Design the base plate of a 90 kg indoor robot, 40 a year. Datum: the floor point midway between the drive wheels. The underside is 27 mm up.

It stays inside the base's outline, 580 mm wide and reaching 400 mm ahead (375 at the corners) and 320 behind (300 at the corners). The skirt follows that outline from 35 mm up, except where a camera recess 116 mm wide sets the middle of its front back to 359 mm. Castors swivel 200 mm to each side, 298 ahead and 224 behind, and sweep 136 mm circles through the plate. A bridge with 4 mm legs, 148 mm apart inside, straddles each.

Drive wheels, 160 × 40 mm, run 240 mm to each side on axles 80 mm up and drop 15 mm. Their arms span 175 to 215 mm, with an 84 mm boss round the axle. Each arm's bracket, centred at 195, takes M6 screws 13 mm either side and 6 mm dowels on centre, both 118 and 178 ahead; it passes 205 N. M8 posts stand 150 to each side, 205 ahead and 145 behind. Battery and electrics need M4 and M5 screws from above. Two end brackets, which hold the skirt's middle at nose and tail, take M4 screws from above too, 8 mm either side, 336.5 ahead and 297.5 behind.

Nearly everything here is a hole in a flat outline, so I laser cut it from 5 mm S355. That thickness gives an M5 screw one diameter of thread, so battery and electrics screw straight in without nuts. Powder coating follows welding, with the threads and dowel holes plugged: a coat of 0.08 mm on the wall would close a 6.1 mm hole to 5.94 mm, too tight for its dowel.

The edge lies 10 mm inside the skirt's outer face. Only at the camera recess does it stand out, by 31 mm, and there it passes 3 mm under the skirt. The castor wells are 148 mm, 6 mm clear of the swept circle all round. That leaves a web of about 6 mm at the sides, enough for the bridge's 4 mm leg to stand on.

Each wheel opening runs out through the side and is 160 mm long. A dropped tyre is 146 mm long at the plate's top face, so about 7 mm stays free at each end. A shorter step, 72 mm long, reaches in to 164 mm for the arm's boss.

The arm brackets get 6.6 mm screw holes and 6.1 mm dowel holes: the dowels locate, the screws only clamp. The posts have 9 mm holes for screws from below.

The part in build123d (millimetres):

```python
"""Bottom plate. z = 0 is its underside, 27 mm above the datum on the floor; -y is ahead and +x is the robot's left."""

import math
from build123d import *

SIDES = (-1, 1)
CLEAR = {3: 3.4, 4: 4.5, 5: 5.5, 6: 6.6, 8: 9}  # clearance holes
DOWEL_SLIP = 6.1
HALF = 290  # half the width
NOSE, BOW_R, BOW_ANGLE = -400, 1700, 9  # the bowed front
TAIL, TAIL_CORNER = 320, 300
TAIL_KNEE, TAIL_R = 180, 900
RECESS_Y = -359
SKIN = 1.5
PLATE = 4
BASE_T = 5
PLATE_INSET = 10
POST_X = 150
POST_YS = (-205, 145)
POSTS = [(side * POST_X, y) for y in POST_YS for side in SIDES]
CASTOR_X, CASTOR_YS, CASTOR_WELL = 200, (-298, 224), 148  # a swivelling wheel sweeps 136
CASTORS = [(side * CASTOR_X, y) for y in CASTOR_YS for side in SIDES]
END_BRACKET_HOLE = 21
END_BRACKET_PITCH = 16
ARM_X = 195
ARM_T = 40
ARM_L = 170
MOTOR_PLUG_Z = -104
FORK_ROWS = (-8, 52)
FORK_HOLES, FORK_DOWELS = [(side * 13, y) for y in FORK_ROWS for side in SIDES], [(0, y) for y in FORK_ROWS]
WELL_L, WELL_BOSS, WELL_INNER = 160, 72, 164  # opening in the bottom plate
BATTERY = (230, 270, 112)
BATTERY_Y = -188
CHOCK_X = 70
CHOCK_HOLE = 16
CHOCK_PITCH = 22
STRAP_YS = (-220, -100)
STRAP_HOLE = 129
MOTOR_CLIP_Y = 150
FUSE = ((104, 105), (30, 64, 26), (0, 78))
DRIVER = ((0, 240), (140, 86, 34), (154, 60))
CLIP_HX = 12.0  # from the bundle's axis to the screw


def sin(degrees):
    return math.sin(math.radians(degrees))


def cos(degrees):
    return math.cos(math.radians(degrees))


def pattern(at, pitch):
    """The corners of a rectangle about a point; two points if one pitch is 0."""
    return sorted({(at[0] + i * pitch[0] / 2, at[1] + j * pitch[1] / 2) for i in SIDES for j in SIDES})


def holes(places, d, depth=None):
    with Locations(*places):
        Hole(d / 2, depth)


def both_sides(half):
    """A line from right to left, from its left half."""
    return [(-x, y) for x, y in reversed(half) if x] + half


def bow_y(x, angle):
    """On the tangent that leaves the bow at that angle."""
    return NOSE + BOW_R - (BOW_R - x * sin(angle)) / cos(angle)


NOSE_CORNER = (HALF, bow_y(HALF, BOW_ANGLE))
NOSE_POINT = (0, bow_y(0, BOW_ANGLE))
TAIL_LINE = [(HALF, TAIL_CORNER), (TAIL_KNEE, TAIL), (-TAIL_KNEE, TAIL), (-HALF, TAIL_CORNER)]


def plan(grow=0, waist=None):
    """The outline of the base, grown all round; waist is half the width and half the length of the narrow part."""
    with BuildSketch() as outline:
        with BuildLine():
            FilletPolyline(*both_sides([NOSE_POINT, NOSE_CORNER]), *TAIL_LINE, radius=[0, BOW_R, 0, 0, TAIL_R, TAIL_R, 0], close=True)
        make_face()
        if grow:
            offset(amount=grow, kind=Kind.INTERSECTION)
        if waist:
            with Locations(*[(side * (waist[0] + HALF), 0) for side in SIDES]):
                Rectangle(2 * HALF, 2 * waist[1], mode=Mode.SUBTRACT)
        fillet([v for v in outline.vertices() if abs(abs(v.X) - HALF - grow) < 0.01], 2 * SKIN)
    return outline.sketch


def in_plan(places, *points):
    return [tuple((place * Pos(*p)).position)[:2] for place in places for p in points]


FORK_SCREWS, FORK_PINS = ([(side * ARM_X + x, y - ARM_L) for side in SIDES for x, y in points] for points in (FORK_HOLES, FORK_DOWELS))
STRAP_SCREWS = [(side * STRAP_HOLE, y) for y in STRAP_YS for side in SIDES]
CHOCKS = [Location((side * CHOCK_X, BATTERY_Y + end * BATTERY[1] / 2, 0), 90 - 90 * end) for end in (1, -1) for side in SIDES]  # behind the battery, then ahead of it
CHOCK_HOLES = pattern((0, CHOCK_HOLE), (CHOCK_PITCH, 0))
CHOCK_SCREWS = in_plan(CHOCKS, *CHOCK_HOLES)
MOTOR_CLIPS = [Location((side * (ARM_X - ARM_T / 2 + MOTOR_PLUG_Z), MOTOR_CLIP_Y, 0), 90 + 90 * side) for side in SIDES]
MOTOR_CLIP_SCREWS = in_plan(MOTOR_CLIPS, (CLIP_HX, 0))
END_YS = (RECESS_Y + SKIN, TAIL - SKIN)  # the webs of the end brackets
END_SCREWS = [p for y, way in zip(END_YS, (1, -1)) for p in pattern((0, y + way * END_BRACKET_HOLE), (END_BRACKET_PITCH, 0))]
LOWER_UNIT_SCREWS = [p for at, _, pitch in (FUSE, DRIVER) for p in pattern(at, pitch)]

with BuildPart() as plate:
    with BuildSketch() as blank:
        add(plan(-PLATE_INSET))
        with Locations(*CASTORS):
            Circle(CASTOR_WELL / 2, mode=Mode.SUBTRACT)
        for side in SIDES:  # wells for the wheels and the arms' bosses
            with Locations((side * (ARM_X + ARM_T / 2 + HALF / 2), 0)):
                RectangleRounded(HALF, WELL_L, PLATE, mode=Mode.SUBTRACT)
            with Locations((side * (WELL_INNER + HALF / 2), 0)):
                RectangleRounded(HALF, WELL_BOSS, PLATE, mode=Mode.SUBTRACT)
    extrude(amount=BASE_T)
    holes(POSTS, CLEAR[8])
    holes(FORK_SCREWS, CLEAR[6])
    holes(FORK_PINS, DOWEL_SLIP)
    holes(STRAP_SCREWS + CHOCK_SCREWS + END_SCREWS + LOWER_UNIT_SCREWS, 4)
    holes(MOTOR_CLIP_SCREWS, 5)

result = plate.part
```
